A steering servo hangs in its truck by this top cover, which also holds the upper ends of the gear shafts, in mud and water. From its underside, x along the centre line, it meets four 5.6 mm mounts on 74 × 17 mm, open to the ends; a 16 mm bearing with its top at 14.9 mm and a sealed 8 mm shaft, both at x = 16.8; 5 mm pin bushes at x = 0 and −14.8, from 10.9 to 14.1 mm; 2 mm dowels at (±29.5, 7.6); 2.5 mm screws from below at (±28.8, ±10.8); and M2 screws from above at (8.4, ±11.7). Gears up to 25.4 mm across turn inside, the bearing pushes sideways with 350 N and a bush with 290 N, and a 2.5 mm pin on the output, at 9.2 mm radius, must stop at 90° each way under 426 N; 10,000 a year.

Glass-filled nylon, injection moulded, gives the tabs, bosses and stops in one piece at this volume. Moulding alone won't place the shafts well enough, so the bearing seat, bush seats and dowel holes are machined in one set-up. One dowel gets a round hole and the other a slot 0.3 mm longer, so they don't fight over length.

The side walls are 1.45 mm, which leaves 26.3 mm at the seam for the largest gear. The roof is 2 mm, with ribs that tie the bosses to each other and to the walls. The walls have 1° of draft outside and 0.6° inside, and the tapered top above them has 2°.

The mounting tabs are 4 mm thick, each with a rib. Two lugs reach in from the side walls, with a round nest where the stop pin lands, so that its 426 N doesn't bear on a line. The lower screws form their own threads in 2.1 mm pilot holes. The seats of the M2 heads are sunk 1.6 mm into the top, over half columns that carry their clamping force down.

CAD program (CadQuery, mm):

```python
"""Gear cover."""

import math
import cadquery as cq

LENGTH, WIDTH, CORNER_R = 65.5, 29.6, 1
SHELL_L, SHELL_W = LENGTH - 0.4, WIDTH - 0.4  # the moulded layers at their seams
BASE_H, CASE_H, DECK_H, COVER_H = 4.4, 29.1, 4.5, 16
CASE_Z = BASE_H
DECK_Z = CASE_Z + CASE_H
COVER_Z = DECK_Z + DECK_H
DRAFT, INNER_DRAFT, SHUT_OFF = 1, 0.6, 3  # degrees
LEAD_IN = 0.3
SMALL_EDGE = 0.2
MESH_2 = 0.4, 15, 59, 0.4, -0.4  # gear 1 to gear 2
MESH_4 = 0.6, 15, 41, 0.35, -0.35  # gear 3 to output
OUTPUT_X = MESH_4[0] * (MESH_4[1] + MESH_4[2]) / 2  # the centre pin stands at x = 0
FAR_X = -MESH_2[0] * (MESH_2[1] + MESH_2[2]) / 2  # the far pin stands beyond the motor, so that gear 1 drops past its post
SHOULDER_FAR, SHOULDER_PEAK, SHOULDER_LEAD, SHOULDER_R = 9, 15.2, 11.4, 0.3
HOOD_DRAFT, HOOD_FAR_R, HOOD_LEAD_R, PEAK_R = 2, 2, 0.8, 8  # the hood's edges are blended wider toward the far end
HOOD_FAR_W, HOOD_PEAK_W, HOOD_LEAD_W = 25, 28.4, 25.8  # over the tabs' ends, and at the top screws
RAMP_FAR_X, RAMP_LEAD_X, RAMP_FOOT = -21.4, 24.8, 34.4  # the ramps leave the top face, and end 2 under the shoulders
BOSS_D, BOSS_H = 13.2, 0.6
LABEL_X = -5.6
LABEL_L = 19.6
LABEL_W = 15.2
LABEL_R = 0.5
LABEL_SINK = 0.3
TABS_L, TAB_T = 80.6, 4
MOUNT_L, MOUNT_W, MOUNT_D, MOUNT_SLOT = 74, 17, 5.6, 3.2  # giant servo mounting pattern
TAB_RIB_T, TAB_RIB_H, TAB_RIB_L, TAB_RIB_NOSE = 1.4, 2.4, 7.2, 0.6
CASE_SCREW_X = 28.8
CASE_SCREW_Y = 10.8
CASE_SCREW_HOLE = 2.8
CASE_SCREW_PILOT = 2.1
PILOT_DEPTH = 8.3
TOP_SCREW_X, TOP_SCREW_Y, TOP_SCREW_SINK, M2_HEAD_BORE = OUTPUT_X / 2, 11.7, 1.6, 4.3
TOP_COLUMN_R, TOP_COLUMN_BORE, TOP_COLUMN_OPEN = 2.2, 2.6, 0.6  # half columns under the top screws, open to the output gear
M2_HOLE = 2.2
CASE_SCREWS = [(sx * CASE_SCREW_X, sy * CASE_SCREW_Y) for sx in (1, -1) for sy in (1, -1)]
TOP_SCREWS = [(TOP_SCREW_X, sy * TOP_SCREW_Y) for sy in (1, -1)]
DOWEL_D = 2
DOWEL_X = 29.5
DOWEL_Y = 7.6
DOWEL_BOSS_R = 1.7
DOWEL_PLAY = 0.02
DOWEL_SLOT = 0.3
DOWEL_ROOM = 3.5
DOWELS = [(sx * DOWEL_X, DOWEL_Y) for sx in (1, -1)]
SHAFT_RING_BORE = 9.3
SHAFT_RING_DEPTH = 1
SHAFT_HOLE = 8.3
COLUMN_R = 2.7
LIP_PLAY = 0.1
DECK_FLOOR = 0.9
COVER_WALL, COVER_ROOF, COVER_RIB, BOSS_WALL = 1.45, 2, 1.2, 1.4
STOP_LUG_T, STOP_LUG_Y, STOP_LUG_LIFT, STOP_NEST, SCREW_PAD_T = 3.8, 7.4, 0.5, 0.6, 2
COVER_RIB_H, SCREW_PAD, SCREW_PAD_R, STOP_GAP = 1.5, 9.6, 3.3, 0.05
STOP_PIN_D = 2.5
STOP_PIN_R = 9.2
BUSH_D, BUSH_L, BUSH_PROUD = 5, 3.2, 0.3
BUSH_PRESS = 0.05
END_PLAY = 0.2
WASHER_T = 0.3
WHEEL_1_FACE = 1.8
PINION_1_FACE = 3
STUB_PROUD = 0.1
PINION_3_FACE = 5.5
WHEEL_3_FACE = 3
JOURNAL_D = 8
HUB_H = 2
HUB_SINK = 0.6
OUTPUT_FACE = 5.6
NECK_TOP = 11.5
TEETH_TOP = HUB_H + OUTPUT_FACE
UPPER_BEARING = (JOURNAL_D, 16, 4)
BEARING_PLAY = 0.1
RELIEF_D, RELIEF_DEPTH = 11.6, 0.15  # keeps the cover off the upper bearing's inner ring
GEAR_1_Z = DECK_Z + DECK_FLOOR + BUSH_PROUD
PINION_1_TOP = GEAR_1_Z + STUB_PROUD + WHEEL_1_FACE + PINION_1_FACE
GEAR_3_Z = PINION_1_TOP + WASHER_T
GEAR_3_TOP = GEAR_3_Z + PINION_3_FACE + WHEEL_3_FACE
COVER_BUSH_Z = GEAR_3_TOP + WASHER_T + END_PLAY
OUTPUT_Z = COVER_Z - HUB_SINK
BEARING_SEAT_Z = OUTPUT_Z + NECK_TOP + UPPER_BEARING[2] + BEARING_PLAY
BEARING_SEAT = OUTPUT_X, UPPER_BEARING[1], BEARING_SEAT_Z - COVER_Z
BUSH_SEATS = [(x, BUSH_D - BUSH_PRESS, COVER_BUSH_Z + BUSH_L - COVER_Z) for x in (0, FAR_X)]
SEAT_MOUTH = COVER_BUSH_Z + BUSH_PROUD - COVER_Z


def flared(sketch, z, height, draft):
    """Solids that stand on a sketch at z and widen upward, with sharp corners kept sharp."""
    solids = []
    for face in sketch:
        foot = face.outerWire()
        top = foot.offset2D(height * math.tan(math.radians(draft)), "intersection")[0]
        solids.append(cq.Solid.makeLoft([foot.moved(cq.Location((0, 0, z))), top.moved(cq.Location((0, 0, z + height)))]))
    return cq.Compound.makeCompound(solids)


def corner_blocks(radius, places=CASE_SCREWS):
    """What fills the corners, round the case screws or the dowels."""
    return (
        cq.Sketch()
        .push([(x + math.copysign(3, x), y + math.copysign(3, y)) for x, y in places])
        .rect(2 * radius + 6, 2 * radius + 6)
        .reset()
        .vertices()
        .fillet(radius)
        .reset()
    )


def side_blocks(radius, places):
    """What ties the screws along the sides to the walls."""
    return cq.Sketch().push([(x, y + math.copysign(2, y)) for x, y in places]).slot(4, 2 * radius, angle=90).reset()


def hood_end(side, blend, wall, roof, foot):
    """The hood from the top screws to one end; its ramp runs on into the shoulders."""
    corners = [
        (wall / 2 - RAMP_FOOT, SHOULDER_FAR - roof - 2),
        (RAMP_FOOT - wall / 2, SHOULDER_LEAD - roof - 2),
        (RAMP_LEAD_X - wall / 2, COVER_H - roof),
        (RAMP_FAR_X + wall / 2, COVER_H - roof),
    ]
    ramps = cq.Sketch().polygon([*corners, corners[0]]).vertices(">Y").fillet(blend + SMALL_EDGE).reset()
    flank = [(-TABS_L / 2, HOOD_FAR_W / 2 - wall), (TOP_SCREW_X, HOOD_PEAK_W / 2 - wall), (TABS_L / 2, HOOD_LEAD_W / 2 - wall)]
    outline = [(x, -y) for x, y in flank] + flank[::-1]
    plan = cq.Sketch().polygon([*outline, outline[0]]).vertices(">>X[1]").fillet(PEAK_R).reset()
    hood = (
        cq.Workplane("XZ")
        .placeSketch(ramps)
        .extrude(WIDTH, both=True)
        .intersect(cq.Workplane("XY", origin=(0, 0, foot)).placeSketch(plan).extrude(COVER_H, taper=HOOD_DRAFT))
    )
    if not wall:
        hood = hood.edges().filter(lambda e: e.BoundingBox().zmax > COVER_H - 1 and abs(e.Center().y) > 1).fillet(blend)
    end = SHELL_L / 2 - wall - 0.5
    start, stop = (TOP_SCREW_X, end) if side > 0 else (-end, TOP_SCREW_X)
    return hood.intersect(
        cq.Workplane("XY", origin=(start, 0, 0)).box(stop - start, WIDTH, COVER_H + 1, centered=(False, True, False))
    )


def cover_form(wall=0, roof=0, draft=DRAFT):
    """Gabled shoulders with the tapered hood on them; with wall and roof, the room inside."""
    end, foot = SHELL_L / 2, SHOULDER_FAR - roof - 3
    plan = cq.Sketch().rect(SHELL_L - 2 * wall, SHELL_W - 2 * wall).vertices().fillet(CORNER_R).reset()
    corners = [
        (-end - 1, -1),
        (end + 1, -1),
        (end, SHOULDER_LEAD - roof),
        (TOP_SCREW_X, SHOULDER_PEAK - roof),
        (-end, SHOULDER_FAR - roof),
    ]
    gable = cq.Sketch().polygon([*corners, corners[0]]).vertices(">Y").fillet(PEAK_R).reset()
    shoulders = (
        cq.Workplane("XY")
        .placeSketch(plan)
        .extrude(COVER_H, taper=draft)
        .intersect(cq.Workplane("XZ").placeSketch(gable).extrude(WIDTH, both=True))
    )
    if not wall:
        shoulders = shoulders.edges().filter(lambda e: e.BoundingBox().zmin > foot and abs(e.Center().y) > 1).fillet(SHOULDER_R)
    return shoulders.union(hood_end(-1, HOOD_FAR_R, wall, roof, foot)).union(hood_end(1, HOOD_LEAD_R, wall, roof, foot))


def cover_room():
    """The room for the gears, less the columns, bosses, ribs and stop lugs that stand in it."""
    ceiling, pad_z = COVER_H - COVER_ROOF, COVER_H - TOP_SCREW_SINK - SCREW_PAD_T
    room = cover_form(COVER_WALL, COVER_ROOF, INNER_DRAFT)
    for blocks in (corner_blocks(COLUMN_R), corner_blocks(DOWEL_BOSS_R, DOWELS)):
        room = room.cut(flared(blocks, 0, COVER_H, INNER_DRAFT))

    # bosses for the bearing and the bushes
    for x, d, _ in (BEARING_SEAT, *BUSH_SEATS):
        radius = d / 2 + BOSS_WALL
        top_radius = radius + ceiling * math.tan(math.radians(DRAFT))
        room = room.cut(cq.Solid.makeCone(radius, top_radius, ceiling, pnt=cq.Vector(x, 0, SEAT_MOUTH)))

    # ribs that tie them to each other and to the walls
    ribs = (
        cq.Sketch()
        .push([((FAR_X + OUTPUT_X) / 2, 0)])
        .rect(OUTPUT_X - FAR_X, COVER_RIB)
        .reset()
        .push([(0, 0), (FAR_X, 0)])
        .rect(COVER_RIB, WIDTH)
        .reset()
        .clean()
    )
    room = room.cut(flared(ribs, ceiling - COVER_RIB_H, COVER_ROOF, DRAFT))

    # pads under the top screws
    shift = SCREW_PAD / 2 - SCREW_PAD_R
    pads = (
        cq.Sketch()
        .push([(x + shift, y + math.copysign(shift, y)) for x, y in TOP_SCREWS])
        .rect(SCREW_PAD, SCREW_PAD)
        .reset()
        .vertices()
        .fillet(SCREW_PAD_R)
        .reset()
    )
    room = room.cut(flared(pads, pad_z, COVER_H - pad_z, DRAFT))

    # half columns that carry them down to the deck
    columns = (
        side_blocks(TOP_COLUMN_R, TOP_SCREWS)
        .push([(TOP_SCREW_X - TOP_COLUMN_OPEN + LENGTH / 2, 0)])
        .rect(LENGTH, 2 * WIDTH, mode="s")
        .reset()
        .clean()
    )
    room = room.cut(flared(columns, 0, pad_z, INNER_DRAFT))
    room = room.union(
        cq.Workplane("XY").pushPoints(TOP_SCREWS).circle(TOP_COLUMN_BORE / 2).extrude(pad_z, taper=INNER_DRAFT)
    )

    # lugs with a nest for the stop pin
    lug_t = STOP_LUG_T + STOP_NEST
    lugs = (
        cq.Sketch()
        .push([(OUTPUT_X - STOP_PIN_D / 2 + STOP_NEST - lug_t / 2, 0)])
        .rect(lug_t, WIDTH)
        .reset()
        .rect(LENGTH, 2 * STOP_LUG_Y, mode="s")
        .push([(OUTPUT_X, 0)])
        .circle(UPPER_BEARING[1] / 2 + LEAD_IN + LIP_PLAY, mode="s")
        .reset()
        .push([(OUTPUT_X + STOP_GAP / 2, sy * STOP_PIN_R) for sy in (1, -1)])
        .circle(STOP_PIN_D / 2 + STOP_GAP, mode="s")
        .reset()
        .clean()
    )
    return room.cut(flared(lugs, OUTPUT_Z + TEETH_TOP + STOP_LUG_LIFT - COVER_Z, ceiling, INNER_DRAFT))


def dowel_holes(d, depth):
    """In the cover: a hole beside the output, and at the far end a slot that points at it."""
    hole = cq.Workplane("XY").pushPoints(DOWELS[:1]).circle(d / 2).extrude(depth)
    slot = cq.Workplane("XY").pushPoints(DOWELS[1:]).slot2D(DOWEL_SLOT + d, d).extrude(depth)
    return hole.union(slot)


cover = cover_form()

# mounting tabs with open seats
tabs = (
    cq.Sketch()
    .rect(TABS_L, SHELL_W)
    .vertices()
    .fillet(CORNER_R)
    .reset()
    .rarray(MOUNT_L, MOUNT_W, 2, 2)
    .circle(MOUNT_D / 2, mode="s")
    .reset()
    .rarray(TABS_L, MOUNT_W, 2, 2)
    .rect(TABS_L - MOUNT_L, MOUNT_SLOT, mode="s")
    .reset()
    .clean()
)
cover = cover.union(cq.Workplane("XY").placeSketch(tabs).extrude(TAB_T, taper=DRAFT))

# a rib on each tab
tab_rib = (
    cq.Workplane("XZ")
    .polyline([
        (SHELL_L / 2 - 0.5, TAB_T),
        (SHELL_L / 2 + TAB_RIB_L, TAB_T),
        (SHELL_L / 2 + TAB_RIB_L, TAB_T + TAB_RIB_NOSE),
        (SHELL_L / 2 - 0.5, TAB_T + TAB_RIB_H),
    ])
    .close()
    .extrude(TAB_RIB_T / 2, both=True)
)
cover = cover.union(tab_rib).union(tab_rib.mirror("YZ"))

# boss round the shaft
cover = cover.union(
    cq.Workplane("XY", origin=(OUTPUT_X, 0, COVER_H)).circle(BOSS_D / 2).extrude(BOSS_H, taper=SHUT_OFF)
)

# recess for the label
cover = cover.cut(
    cq.Workplane("XY", origin=(LABEL_X, 0, COVER_H - LABEL_SINK))
    .rect(LABEL_L + 0.3, LABEL_W + 0.3)
    .extrude(LABEL_SINK)
    .edges("|Z")
    .fillet(LABEL_R)
)

cover = cover.cut(cover_room())

for x, d, floor in (BEARING_SEAT, *BUSH_SEATS):
    cover = cover.cut(cq.Workplane("XY", origin=(x, 0, SEAT_MOUTH)).circle(d / 2).extrude(floor - SEAT_MOUTH))
    cover = cover.cut(cq.Solid.makeCone(d / 2 + LEAD_IN, d / 2, LEAD_IN, pnt=cq.Vector(x, 0, SEAT_MOUTH)))

# relief, shaft ring pocket and shaft hole
for d, depth in ((RELIEF_D, RELIEF_DEPTH), (SHAFT_RING_BORE, SHAFT_RING_DEPTH), (SHAFT_HOLE, COVER_ROOF + BOSS_H)):
    cover = cover.cut(cq.Workplane("XY", origin=(OUTPUT_X, 0, BEARING_SEAT[2])).circle(d / 2).extrude(depth))

screw_seats = cq.Workplane("XY", origin=(0, 0, COVER_H - TOP_SCREW_SINK)).pushPoints(TOP_SCREWS)
cover = cover.cut(screw_seats.circle(M2_HEAD_BORE / 2).extrude(COVER_ROOF))
cover = cover.cut(
    cq.Workplane("XY", origin=(0, 0, COVER_H - TOP_SCREW_SINK))
    .pushPoints(TOP_SCREWS)
    .circle(M2_HOLE / 2)
    .extrude(-SCREW_PAD_T)
)

for x, y in CASE_SCREWS:  # pilot holes, cored deeper under the higher shoulder
    depth = PILOT_DEPTH + (SHOULDER_LEAD - SHOULDER_FAR if x > 0 else 0)
    cover = cover.cut(cq.Workplane("XY", origin=(x, y, 0)).circle(CASE_SCREW_PILOT / 2).extrude(depth, taper=INNER_DRAFT))
    cover = cover.cut(cq.Solid.makeCone(CASE_SCREW_HOLE / 2, CASE_SCREW_PILOT / 2 - 0.05, LEAD_IN, pnt=cq.Vector(x, y, 0)))

cover = cover.cut(dowel_holes(DOWEL_D + DOWEL_PLAY, DOWEL_ROOM))

result = cover
```
